- Carries fresh rice balls from under a forming unit round to the user.
- Datum: the shaft's axis, at the height of its seat.
- Shaft: hexagon 12.7 across flats from -14.5 to 0, then a 10 mm tip up to +6. The table rests on the step between them.
- Below: a bearing housing ends at -14.5, and the deck lies at -19.5.
- Behind: a wall 137 mm from the axis. Guides above the drop point end at +36.5.
- Balls: 42 mm long, 22 high, 18 to 24 g. They land lengthwise along a radius, centred 108.6 from the axis; up to nine ride at once.
- Motion: 40° steps at 10 rpm, 0.55 N m, 0.9 at peak.
- Lifted off by hand and washed every day.
- 1,500 a year.

A ball centred at 108.6 mm and 42 long reaches out to 129.6, so the table is 260 mm across. That leaves 7 mm to the wall behind. Its outer 22 mm rise by 5 into a brim, on which the ball's outer half lands; whether it settles level there must be tested.

PP is light, washable and suited to food. Injection moulding gives the dished top, hub and ribs in one shot. The skin is 3 mm, stiffened underneath by twelve ribs from the hub.

The top lies only 0.5 mm above the shaft's seat, too thin to rest on. A boss 66 mm across, raised 3.5, leaves 4 mm of plastic over the step.

The hexagon bore has 0.2 mm of play at its mouth and 0.12 at the top. This taper lets the core draw and the table drop on easily. The hub ends 1 mm above the housing.

The model, in FreeCAD:

```python
"""Turntable. Heights count from the bench: the brief's datum, the shaft's seat, lies at z = 56.5."""

from math import cos, radians, sin, sqrt, tan

import FreeCAD as App
import Part
from FreeCAD import Vector

HEX = 12.7
BEARING_WIDTH = 8
TABLE_D = 260
TABLE_TOP = 57
TABLE_RIM = 8
TABLE_BOSS = 66
TABLE_BOSS_RISE = 3.5
TABLE_SEAT = 56.5
TABLE_TIP = 10
TABLE_DISH = (22, 5)  # width and rise of the brim
TABLE_PLAY = (0.2, 0.12)  # at the hub's mouth and at its top
BRIDGE_TOP = 26
TABLE_RIBS = 12

ORIGIN = Vector(0, 0, 0)
AXIS = Vector(0, 0, 1)


def polar(r, angle, z):
    return Vector(r * cos(radians(angle)), r * sin(radians(angle)), z)


def outline(corners):
    """A closed outline in the XZ plane through corners (u, v) or (u, v, radius)."""
    points = [Vector(c[0], 0, c[1]) for c in corners]
    count = len(points)
    starts, ends, arcs = [], [], []
    for i, corner in enumerate(corners):
        p = points[i]
        if len(corner) == 2:
            starts.append(p)
            ends.append(p)
            arcs.append(None)
            continue
        radius = corner[2]
        back = (points[i - 1] - p).normalize()
        ahead = (points[(i + 1) % count] - p).normalize()
        half = back.getAngle(ahead) / 2
        reach = radius / tan(half)
        start, end = p + back * reach, p + ahead * reach
        middle = p + (back + ahead).normalize() * (radius / sin(half) - radius)
        starts.append(start)
        ends.append(end)
        arcs.append(Part.Arc(start, middle, end).toShape())
    edges = []
    for i in range(count):
        if arcs[i]:
            edges.append(arcs[i])
        edges.append(Part.LineSegment(ends[i], starts[(i + 1) % count]).toShape())
    return Part.Face(Part.Wire(edges))


def hexagon(flats, z):
    return Part.makePolygon([polar(flats / sqrt(3), 60 * k, z) for k in (0, 1, 2, 3, 4, 5, 0)])


def turned(profile):
    """Revolves corners (radius, height) about z."""
    return outline(profile).revolve(ORIGIN, AXIS, 360)


r, boss, wall, top, hub = TABLE_D / 2, TABLE_BOSS / 2, 3, TABLE_TOP, BRIDGE_TOP + 2 * BEARING_WIDTH + 1
crown, flat, brim, rim = top + TABLE_BOSS_RISE, r - TABLE_DISH[0], top + TABLE_DISH[1], top + TABLE_DISH[1] - TABLE_RIM

# One drafted rib along +x; the envelope's seam is turned away from it
section = Part.makePolygon([Vector(0, -0.75, hub), Vector(0, 0.75, hub), Vector(0, 1.1, crown), Vector(0, -1.1, crown), Vector(0, -0.75, hub)])
envelope = turned([(8.5, hub), (22, hub), (flat - 12, top - wall - 6), (flat - 2, top - wall + 1), (boss - 1, top - wall + 1), (boss - 7, crown - wall + 1), (8.5, crown - wall + 1)])
rib = Part.Face(section).extrude(Vector(flat, 0, 0)).common(envelope.rotated(ORIGIN, AXIS, 180))
ribs = [rib.rotated(ORIGIN, AXIS, 360 * k / TABLE_RIBS) for k in range(TABLE_RIBS)]

table = turned([(0, crown), (boss - 6, crown, 8), (boss, top, 5), (flat, top, 40), (r - 4, brim, 3), (r - 0.2, brim, 1.5), (r, rim), (r - wall + 0.2, rim), (r - wall, brim - wall),
                (flat + 0.3, top - wall, 43), (boss - 1, top - wall), (boss - 7, crown - wall), (10, crown - wall), (9.7, hub), (0, hub)])
table = table.multiFuse(ribs).removeSplitter()
table = table.cut(Part.makeLoft([hexagon(HEX + TABLE_PLAY[0], hub), hexagon(HEX + TABLE_PLAY[1], TABLE_SEAT)], True, True))
table = table.cut(Part.makeCone((TABLE_TIP + TABLE_PLAY[1] + 0.03) / 2, (TABLE_TIP + TABLE_PLAY[1]) / 2, crown - TABLE_SEAT, Vector(0, 0, TABLE_SEAT)))

result = table.removeSplitter()
Part.show(result)
```
